An outdoor electrical cabinet has a screwed-on door, and the frame that the door closes against is missing. The cabinet must reach IP54. Datum: the door's centre.

- The cabinet's wall is open from -500 to +500 mm across. The frame goes in behind it.
- Its floor is at -315 mm. Above, a console's front lip starts at +318 mm, between -500 and +500 mm. Two cheek plates stand just outside the lip, from the same height up.
- The door is a flat plate, 988 x 626 mm. It has M6 screws at 0, ±240 and ±480 mm across, at heights of ±295 mm, and two more at ±480 mm, height 0.
- A foam seal, 20 mm wide and 6 mm thick, must be squeezed to 4 mm.
- Devices on a plate inside fill 870 x 450 mm, centred 8 mm above the datum. They are fitted and changed through this frame.

Yearly need: 24.

A single flat frame gives the seal an unbroken face, so I cut it from one 4 mm S235 sheet and weld it in behind the opening. It is 1080 mm wide and overlaps the wall by 40 mm on each side for the weld.

The window is 900 x 520 mm, which clears the 870 x 450 mm of devices even with their 8 mm offset. The seal lies directly round it, and all twelve screws stand outside the seal, so they don't pierce it. Their threads go right through the frame, and need sealant against water.

The screw holes are reamed to 8.7 mm for press-in standoffs with M6 threads. These stand 4 mm proud, so the door stops on steel when the foam is at 4 mm.

At the top, the full width ends 2 mm under the cheeks. A tongue 999.8 mm wide rises 14 mm more, behind the console's lip, so that the two can be welded. It fills the width between the cheeks but for 0.1 mm at each end. If it ended 4 mm short of them, a hole 4 mm wide and 2 mm high would be left at each end between frame, wall and lip, above the door and outside the seal, and the cabinet would miss IP54. The lip is welded along its whole lower edge and on to the wall at both ends, which closes the last 0.1 mm.

CAD program (CadQuery, mm):

```python
"""Cabinet jamb."""

import cadquery as cq

DECK_Z = 1223
SKIN = 4
FIT_UP = 0.1  # at a weld
PLINTH = (60, 40, 3)
CAB_Z0 = DECK_Z + PLINTH[1]
CONSOLE_HALF = 500
CONSOLE_LIP_Z = 1900
CAB_DOOR_Z = 1582
CAB_WINDOW = (900, 520)
DOOR_STANDOFF_D = 8.7
CAB_DOOR_SCREWS = [(x, y) for x in (-480, -240, 0, 240, 480) for y in (-295, 295)] + [(-480, 0), (480, 0)]


low, high = CAB_Z0 + SKIN - CAB_DOOR_Z, CONSOLE_LIP_Z - 2 - CAB_DOOR_Z
# The tongue fills the width between the cheeks, so that no hole is left under the ends of the lip
half = [(CONSOLE_HALF + 40, low), (CONSOLE_HALF + 40, high), (CONSOLE_HALF - FIT_UP, high), (CONSOLE_HALF - FIT_UP, high + 14)]
piece = cq.Workplane("XY").polyline(half + [(-y, z) for y, z in half[::-1]]).close().extrude(-SKIN)
window = cq.Workplane("XY").rect(*CAB_WINDOW).extrude(-SKIN).edges("|Z").fillet(10)
screws = cq.Workplane("XY").pushPoints(CAB_DOOR_SCREWS).circle(DOOR_STANDOFF_D / 2).extrude(-SKIN)

result = piece.cut(window).cut(screws)
```
